A toy robot's head lies folded under a hatch and has to pop up through 90 degrees by itself when released. I need the spring for it.

Head and hatch weigh about 5 g together, with their centre some 13 mm from the pivot. Measured from the pivot axis: the spring sits round a 5.0 mm sleeve, in a gap of 5.5 mm along the axis. Its fixed end rests on a ledge 3.1 mm below the axis, between 6.5 and 9.5 mm ahead of it, in a channel 2.3 wide at the right-hand end of the gap, looking ahead. Its moving end pushes up on the hatch's underside, which when folded is 2.4 mm above the axis at 10 mm ahead.

It must still press a little at the upper stop, so the head doesn't wobble. It spends most of its life folded, indoors. 200,000 a year.

Lifting 5 g at 13 mm takes 0.64 N mm, and friction comes on top. A torsion spring fits round the sleeve and needs no other guide.

I wind it from 0.4 mm stainless wire, with 4.2 turns on a mean diameter of 6.2 and the moving leg 101 degrees up from the fixed one. Folded, it is wound up by 105 degrees: the head's 90 and 15 in reserve. It then has four and a half turns on 5.8. That gives 185,000 x 0.4⁴ x 1.83 / (64 x 5.8 x 4.5) = 5.2 N mm at the start and 0.7 at the stop. Stress when folded is about 830 MPa, moderate for hard spring wire that stays loaded for months.

The folded state is also the tightest, and there the bore is 5.4, which clears the sleeve by 0.2 all round. The turns take about 2.5 mm of the gap. Both legs are straight and 10 mm long: one lies along the ledge, the other reaches the hatch. Stainless wire needs no plating.

The part in CadQuery (millimetres):

```python
"""Head spring, drawn folded: wound up by 105 degrees from its free state.

The pivot axis is z, which runs to the left; ahead is -x and up is +y."""

from math import cos, radians, sin
import cadquery as cq


def polar(centre, radius, angle):
    return centre[0] + radius * cos(radians(angle)), centre[1] + radius * sin(radians(angle))


HEAD_COIL_R = 2.9
HEAD_WIRE = 0.4
HEAD_LEG = 10
HEAD_WIND = 4 * 360 + 184
COIL_PITCH = 1.15  # from turn to turn, in wire diameters
wire = HEAD_WIRE
radius = HEAD_COIL_R
leg = HEAD_LEG
wind = HEAD_WIND

turns = wind / 360
coil = cq.Wire.makeHelix(wire * COIL_PITCH, wire * COIL_PITCH * turns, radius).rotate(
    cq.Vector(0, 0, 0), cq.Vector(0, 0, 1), -90
)
spring = (
    cq.Workplane(cq.Plane(origin=coil.positionAt(0), normal=coil.tangentAt(0)))
    .circle(wire / 2)
    .sweep(coil, isFrenet=True)
)
for spot, way in (
    (coil.positionAt(0), cq.Vector(-1, 0, 0)),
    (coil.positionAt(1), cq.Vector(*polar((0, 0), 1, wind), 0)),
):
    spring = spring.union(
        cq.Workplane(cq.Plane(origin=spot - way * 0.05, normal=way))
        .circle(wire / 2 - 0.005)
        .extrude(leg + 0.05)
    )

result = spring
```
